Please design the driven wheel for a toy robot that runs on smooth indoor floors. Measure x outward from the robot's mid-plane, along the axle, which lies 39.5 mm above the floor.

The drive shaft is 8 mm across with two flats 6.8 apart from x 47 to its end at x 53.8. The end takes a 3 x 10 tapping screw with a 5.7 mm head, and carries a moulding mark up to 0.5 high. A fixed sleeve, 12 mm across, surrounds the shaft up to x 46.5. The body's flank stands at x 43, and nothing may reach beyond x 67.

Each wheel carries about 1.5 N. A child may push its rim sideways with 60 N, or twist it against the motor with 0.49 N m. The wheel must come off with a screwdriver. We build 100,000 robots with two wheels each, so 200,000 a year.

The axle height sets the diameter at 79 mm. Hard ABS grips with about 0.5 × 1.5 = 0.75 N, which is enough to drive a light toy on a smooth floor, so I leave out a separate tyre.

The wheel is a dish, open toward the body, moulded along the axle. Its 80 tread grooves are 0.5 mm deep and run the same way, with 1° of draft, so the mould needs no slides. A push on the rim bends the dish, so eight ribs tie the rim to the hub, and the inside corners are rounded.

The hub is 12 mm across, which leaves 1.9 mm round the shaft. Its seat matches the flats with 0.12 mm of play, so the flats carry the torque and the screw only retains the wheel. The screw's head sits in a well on a 1.5 mm web. A shallow slot in the seat clears the mark on the shaft's end. Rings and two raised sectors decorate the face, out to x 59.5.

The model, in CadQuery:

```python
"""Wheel."""

from math import cos, radians, tan
import cadquery as cq

DRAFT = 1.0
SLOPE = tan(radians(DRAFT))
EASE = 0.6 * SLOPE  # the draft of ribs, bosses and holes
ROOT_R = 0.7
WHEEL_D = 79
WHEEL_CLEAR = 3.2
TREAD_X, FACE_X, WHEEL_WALL = (48, 57.4), 58.4, 1.8
TREAD_RIBS, TREAD_DEEP = 80, 0.5
DISH_R, DISH_RINGS = (11.5, 30.5), 9
SECTOR_X, SECTOR_R, SECTOR_HALF, SECTOR_ANGLE, SECTOR_ROUND, SECTOR_BORDER = 59.5, 10.2, 5.8, 23, 3.5, 1.5
HUB_X, HUB_D, HUB_WELL_D, HUB_WEB, WHEEL_SPOKES = 47, 12, 7.2, 1.5, 8
SHAFT_D, SHAFT_FLATS, SHAFT_END, SHAFT_PLAY = 8, 6.8, 53.8, 0.12
GATE_PIT = (2.4, 0.5)


def faceted(sections):
    """A solid with straight flanks between polygons of points."""
    wires = [cq.Wire.makePolygon([cq.Vector(*p) for p in points], close=True) for points in sections]
    return cq.Workplane(obj=cq.Solid.makeLoft(wires, True))


def across(stations):
    """A faceted solid through side profiles (y, z) at stations along x."""
    return faceted([[(x, y, z) for y, z in profile] for x, profile in stations])


def post(start, end, d, d_end=None):
    """A round post or hole along x, d across at start; it narrows toward end by its draft unless d_end is given."""
    length = abs(end - start)
    d_end = d - length * 2 * EASE if d_end is None else d_end
    origin, direction = cq.Vector(start, 0, 0), cq.Vector(end - start, 0, 0)
    if abs(d - d_end) < 1e-6:
        return cq.Solid.makeCylinder(d / 2, length, origin, direction)
    return cq.Solid.makeCone(d / 2, d_end / 2, length, origin, direction)


def sector(inset, start, end, lean):
    """A sector of the wheel's face with round inner corners, drawn out along x with leaning flanks."""
    near, reach = SECTOR_R + inset, WHEEL_D / 2 + 3
    near_half, half = [
        SECTOR_HALF + (r - SECTOR_R) * tan(radians(SECTOR_ANGLE)) - inset / cos(radians(SECTOR_ANGLE))
        for r in (near, reach)
    ]
    plan = (
        cq.Sketch()
        .polygon([(near, -near_half), (reach, -half), (reach, half), (near, near_half), (near, -near_half)])
        .vertices("<X")
        .fillet(SECTOR_ROUND - inset)
        .reset()
    )
    plane = cq.Plane(origin=(start, 0, 0), xDir=(0, 1, 0), normal=(end - start, 0, 0))
    return cq.Workplane(plane).placeSketch(plan).extrude(abs(end - start), taper=lean)


def around(body, count):
    """Copies of a body spaced evenly about x."""
    turn = 360 / count
    return cq.Workplane().newObject(
        [body.val().rotate(cq.Vector(0, 0, 0), cq.Vector(1, 0, 0), turn * k) for k in range(count)]
    )


def make_wheel():
    """A dished wheel about x, open toward the body."""
    (inner, outer), rim, (hub, ring) = TREAD_X, WHEEL_D / 2, DISH_R
    edge, back, pitch = rim - (outer - inner) * SLOPE, FACE_X - 2.3, (ring - hub) / DISH_RINGS
    ripples = [
        (FACE_X - deep, ring - pitch * (k + f))
        for k in range(DISH_RINGS)
        for f, deep in ((0.15, 0.7), (0.45, 0.7), (0.65, 0.2), (0.99, 0.2))
    ]
    seat = SHAFT_END + HUB_WEB

    roots = [(back, HUB_D / 2 + 0.3), (outer - 1.6, edge - WHEEL_WALL - 0.4)]
    profile = [
        (HUB_X, 0), (HUB_X, HUB_D / 2), roots[0], (back, ring), roots[1], (inner, rim - WHEEL_WALL - 0.4),
        (inner, rim), (outer, edge), (FACE_X, ring), *ripples, (FACE_X - 0.2, 0),
    ]
    at_hub, at_rim = [cq.selectors.NearestToPointSelector((x, y, 0)) for x, y in roots]
    section = cq.Sketch().polygon(profile + profile[:1]).vertices(at_hub + at_rim).fillet(ROOT_R).reset()
    wheel = cq.Workplane("XY").placeSketch(section).revolve(360, (0, 0, 0), (1, 0, 0))

    raised = (
        cq.Workplane("XY")
        .polyline([(outer - 0.5, 0), (SECTOR_X, 0), (SECTOR_X, ring + 1), (outer + 1.1, edge - 0.9), (outer - 0.5, edge - 0.6)])
        .close()
        .revolve(360, (0, 0, 0), (1, 0, 0))
    )
    border = sector(-SECTOR_BORDER - 0.3, FACE_X - 0.9, FACE_X + 0.3, 15).intersect(
        post(outer, 62, 2 * ring + 0.6, 2 * ring - 1)
    )
    pocket = sector(1.6, SECTOR_X + 0.1, SECTOR_X - 0.8, 30).intersect(post(outer, 62, 2 * ring + 1, 2 * ring + 3))
    wheel = (
        wheel.union(around(border, 2))
        .union(around(raised.intersect(sector(-0.6, outer - 0.5, SECTOR_X + 0.1, 15)), 2))
        .cut(around(pocket, 2))
    )

    cap = (
        cq.Workplane("YZ", origin=(FACE_X - 0.3, 0, 0))
        .transformed(rotate=(0, 0, 22.5))
        .polygon(8, 2 * 6.8)
        .extrude(0.9, taper=25)
    )
    wheel = wheel.union(cap)

    groove = lambda r: [(r - TREAD_DEEP, -0.25), (r + 0.2, -0.85), (r + 0.2, 0.85), (r - TREAD_DEEP, 0.25)]
    wheel = wheel.cut(
        around(across([(inner - 1, groove(rim + SLOPE)), (outer + 1, groove(edge - SLOPE))]), TREAD_RIBS)
    )

    spoke = faceted([
        [(back + 0.3, 4.5, -0.7), (back + 0.3, 4.5, 0.7), (HUB_X + 3.5, 4.5, 0.55), (HUB_X + 3.5, 4.5, -0.55)],
        [(outer - 1, rim - 2, -0.7), (outer - 1, rim - 2, 0.7), (outer - 4, rim - 2, 0.62), (outer - 4, rim - 2, -0.62)],
    ])
    wheel = wheel.union(around(spoke, WHEEL_SPOKES))

    # the seat for the shaft's flats
    flats = cq.Sketch().circle((SHAFT_D + SHAFT_PLAY) / 2).rect(HUB_D, SHAFT_FLATS + SHAFT_PLAY, mode="i")
    socket = cq.Workplane("YZ", origin=(HUB_X, 0, 0)).placeSketch(flats).extrude(SHAFT_END - HUB_X, taper=0.6)
    # room for the gate mark on the shaft's end
    pit = (
        cq.Workplane("YZ", origin=(SHAFT_END, 0, 0))
        .slot2D(SHAFT_D - 0.6, GATE_PIT[0])
        .extrude(GATE_PIT[1], taper=5)
    )
    return (
        wheel.cut(socket)
        .cut(pit)
        .cut(post(HUB_X, HUB_X + 0.5, SHAFT_D + 1, SHAFT_FLATS))
        .cut(post(62, seat, HUB_WELL_D + 0.2))
        .cut(post(SHAFT_END - 1, seat + 1, WHEEL_CLEAR, WHEEL_CLEAR))
    )


result = make_wheel()
```
